The main switch of a battery robot has to stand upright on a 2 mm shelf, with its lever pointing outward. Please design its support.

The switch is a miniature toggle with an M6 bush, 6 mm of which stands out in front of the support's face, and an 8 mm nut. Behind the support its body is 12.7 mm high, 7 mm wide and 9.5 mm deep. Put the bush's axis 10 mm above the shelf. The shelf has two holes for M2 screws, 8.5 mm in front of the support's face and 3.2 mm to each side of the switch's centre line. The lever flips up and down, and its tip is 12 mm in front of the face. Allow for a 10 N finger. Indoor use, 12 a year.

The shelf's holes lie in front of the switch, so the support is an L with its foot under the lever. One bend in 1.5 mm aluminium sheet makes it: laser-cut flat, folded and black anodised. The 5052 alloy takes the 1.5 mm inside radius without cracking.

Wall and foot are 13 mm wide. The wall is 18 mm high and the foot reaches 13 mm forward, with 2 mm rounded corners. The bend's outside radius ends 3 mm up, and the switch body's lower edge is at 3.65 mm, so the body lies flat against the wall.

A 10 N finger at the lever's tip bends the wall with about 127 N mm. Beside the 6.2 mm bush hole only 6.8 mm of width is left, which gives 50 MPa, well below this alloy's yield. The M2 holes are 2.4 mm, so the bracket can be squared up before tightening.

The part in build123d (millimetres):

```python
"""Switch bracket. The origin lies on the shelf, under the middle of the wall's front face; the foot points along +x."""

from build123d import *

M2_CLEAR = 2.4
SWITCH_Z = 10
SWITCH_BRACKET_T, SWITCH_BRACKET_W, SWITCH_BRACKET_H, SWITCH_BRACKET_FOOT, BEND_R = 1.5, 13, 18, 13, 1.5
SWITCH_SCREWS = [(8.5, -3.2), (8.5, 3.2)]
BUSH_D = 6

t = SWITCH_BRACKET_T
with BuildPart() as bracket:
    with BuildSketch(Plane.XZ) as section:
        Polygon((-t, 0), (SWITCH_BRACKET_FOOT, 0), (SWITCH_BRACKET_FOOT, t), (0, t),
                (0, SWITCH_BRACKET_H), (-t, SWITCH_BRACKET_H), align=None)
        fillet(section.vertices().sort_by_distance((0, t))[0], BEND_R)
        fillet(section.vertices().sort_by_distance((-t, 0))[0], BEND_R + t)
    extrude(amount=SWITCH_BRACKET_W / 2, both=True)
    fillet(bracket.edges().filter_by(Axis.X).group_by(Axis.Z)[-1] + bracket.edges().filter_by(Axis.Z).group_by(Axis.X)[-1], 2)
    with Locations(*SWITCH_SCREWS):
        Hole(M2_CLEAR / 2)
    with Locations(Plane.YZ), Locations((0, SWITCH_Z)):
        Hole(BUSH_D / 2 + 0.1)

result = bracket.part
```
